Beside each of a palletizer's two bays, a rail on the floor guides Euro pallets (800 x 1,200 mm) as a pallet truck brings them in lengthwise. With the pallet's centre as zero along its length and the entry at the negative end, two sensor stands with feet of 100 x 40 mm, each held by two M4 screws 84 mm apart across the rail, must stand at -627.5 and 427.5 mm, out of the pallet's way. A full pallet of about 465 kg that slides sideways pushes with 0.2 x 465 x 9.81 = 0.9 kN, at worst through one block 145 mm wide; the floor is concrete, trucks pass daily, and 400 rails are needed a year.

Trucks will hit this rail, so it is 5 mm S235: a channel with its web on the floor and both edges folded up 80 mm. The folded edge meets the pallet, and the sensors stand between the edges, out of the way. Laser cutting and four bends make it, with one plate welded in at the entry.

With the push at the top of the edge, the fold sees 900 x 75 / (145 x 5² / 6) = 112 MPa, about half the steel's yield.

The rail is 190 mm wide, which leaves 40 mm beside each sensor foot. It runs from 740 mm ahead of the pallet's centre to 680 mm behind it, so it starts 140 mm before the pallet and carries the front sensor. If its edges ended square, a pallet that comes in more than its 20 mm of play off would strike the end. So the first 60 mm of both edges are cut free of the web along the fold and bent 25° towards the rail's middle, which catches another 60 x sin 25° = 25 mm; a pallet more than 45 mm off still strikes the end. Between the flares the web is 130 mm wide, which keeps it behind their faces. Alone, a flare would hang on the end of the fold behind it: a push at its top, spread over 75 mm of fold, gives 900 x 75 / (75 x 5² / 6) = 216 MPa there, and its 60 mm overhang adds to that, against a yield of 235 MPa. So a 5 mm plate, 130 mm wide and 75 mm high, is also welded across the mouth, to the web and to both flares' tips; it is the rail's only weld. It takes a push at the tip in its own plane, with 900 x 75 / (5 x 130² / 6) = 5 MPa, and the 70 mm high flare, held at both ends, sees 900 x 60 / 4 / (70 x 5² / 6) = 46 MPa. A push right at the flare's bend still loads the end of the fold with up to the 216 MPa, just under the yield. Three 13.5 mm holes, 670 mm apart, take M12 floor anchors. The sensors' M4 threads are cut in the web, and the corners are rounded by 4 mm.

The part in build123d (millimetres):

```python
"""Guide rail. Its web lies on the floor at z = 0. y = 0 is the rail's middle, 30 mm nearer the entry than the pallet's centre; the entry is at -y."""

import math
from build123d import *

BASE_Y = 415
K_FACTOR = 0.38
K_ROLLED = 0.5
PALLET = (800, 1200, 144)
PALLET_BLOCK = 145
PALLET_Y = BASE_Y
GUIDE_RAIL, GUIDE_T, GUIDE_Y, SENSOR_EYE = (190, 1420, 80), 5, PALLET_Y - 30, 100
SENSOR_Y = [PALLET_Y + side * (PALLET[1] - PALLET_BLOCK) / 2 - SENSOR_EYE - GUIDE_Y for side in (-1, 1)]
CLEARANCE = {2.5: 2.9, 3: 3.4, 4: 4.5, 5: 5.5, 6: 6.6, 8: 9, 10: 11, 12: 13.5, 16: 17}
FLARE_L, FLARE_ANGLE, FLARE_FREE = 60, 25, 65  # the edges are free of the web from 5 mm behind the flares' bend
FLARE_Y = FLARE_FREE - GUIDE_RAIL[1] / 2  # where the fold ends
MOUTH_PLATE, MOUTH_PLATE_AT = (130, GUIDE_T, 75), 8  # it stands between the flares' tips, that far from the web's end


def grid(pitch, count, at=Pos()):
    return [at * Pos((i - (count[0] - 1) / 2) * pitch[0], (j - (count[1] - 1) / 2) * pitch[1]) for i in range(count[0]) for j in range(count[1])]


def drill(places, d, depth):
    with Locations(*places):
        Cylinder(d / 2, depth, align=(Align.CENTER, Align.CENTER, Align.MAX), mode=Mode.SUBTRACT)


def allowance(angle, t, r):
    """The flat length of a bend with an inside radius of one thickness, or of a wide one."""
    return math.radians(angle) * (r + t * (K_ROLLED if r > t else K_FACTOR))


def bend_line(apex, angle, t, r=None):
    """Where the bend line lies in the flat, for outer faces that meet at apex."""
    r = r or t
    return apex - (r + t) * math.tan(math.radians(angle / 2)) + allowance(angle, t, r) / 2


def past_bend(apex, angle, t, length, r=None):
    """Where a point of the flange, that far from the apex, lies in the flat."""
    return 2 * bend_line(apex, angle, t, r) - apex + length


def fold(flat, t, bends, r=None):
    """Extrudes a flat and folds it up along lines (x, angle) parallel to y, one on each side of x = 0 at most."""
    def strip(a, b):
        return flat & (Pos((a + b) / 2, 0) * Face.make_rect(abs(b - a), 10000))
    limits, r = [-5000, 5000], r or t
    for x, angle in bends:
        side, half = math.copysign(1, x), allowance(angle, t, r) / 2
        near, far = x - side * half, x + side * half
        limits[side > 0] = near
        zone = strip(near, far).bounding_box()
        edge = Face(Wire.make_polygon([(near, zone.min.Y, 0), (near, zone.max.Y, 0), (near, zone.max.Y, t), (near, zone.min.Y, t)]))
        revolve(edge, Axis((near, 0, r + t), (0, -side, 0)), angle)
        turned = Pos(near, 0, r + t) * Rot(0, -side * angle, 0) * Pos(-far, 0, -r - t)
        extrude((turned * strip(far, side * 5000)).faces(), t, dir=Plane(turned).z_dir)
    extrude(strip(*limits).faces(), t, dir=(0, 0, 1))


def rounds(places, d):
    with Locations(*places):
        Circle(d / 2, mode=Mode.SUBTRACT)


GUIDE_BENDS = [(side * bend_line(GUIDE_RAIL[0] / 2, 90, GUIDE_T), 90) for side in (1, -1)]


def sensor_screws(at):
    return grid((84, 0), (2, 1), at)


def guide_flat():
    with BuildSketch() as flat:
        RectangleRounded(2 * past_bend(GUIDE_RAIL[0] / 2, 90, GUIDE_T, GUIDE_RAIL[2]), GUIDE_RAIL[1], 4)
        with Locations(*grid((MOUTH_PLATE[0] + 200, 0), (2, 1), Pos(0, -GUIDE_RAIL[1] / 2))):  # beside the web at the entry
            Rectangle(200, 2 * FLARE_FREE, mode=Mode.SUBTRACT)
        fillet(flat.vertices().group_by(Axis.Y)[0], 4)
        rounds(grid((0, 670), (1, 3)), CLEARANCE[12])  # for the floor anchors
    return flat.sketch


def flare_flat():
    """A flare, from the end of the fold towards the entry. It is cut in one piece with its edge, and only drawn apart."""
    with BuildSketch() as flat:
        Rectangle(past_bend(FLARE_FREE - FLARE_L, FLARE_ANGLE, GUIDE_T, FLARE_L), GUIDE_RAIL[2] - 2 * GUIDE_T, align=(Align.MIN, Align.CENTER))
        fillet(flat.vertices().group_by(Axis.X)[-1], 4)
    return flat.sketch


with BuildPart() as flare:
    fold(flare_flat(), GUIDE_T, [(bend_line(FLARE_FREE - FLARE_L, FLARE_ANGLE, GUIDE_T), FLARE_ANGLE)])

with BuildPart() as rail:
    fold(guide_flat(), GUIDE_T, GUIDE_BENDS)
    for side in (1, -1):
        add(Plane((side * GUIDE_RAIL[0] / 2, FLARE_Y, GUIDE_RAIL[2] / 2 + GUIDE_T), x_dir=(0, -1, 0), z_dir=(-side, 0, 0)).location * flare.part.solid())
    with Locations((0, MOUTH_PLATE_AT - GUIDE_RAIL[1] / 2, GUIDE_T)):  # welded to the web and to both flares' tips; the weld beads are left out
        Box(*MOUTH_PLATE, align=(Align.CENTER, Align.MIN, Align.MIN))
    drill([at for y in SENSOR_Y for at in sensor_screws(Pos(0, y, GUIDE_T))], 4, GUIDE_T)

result = rail.part
```
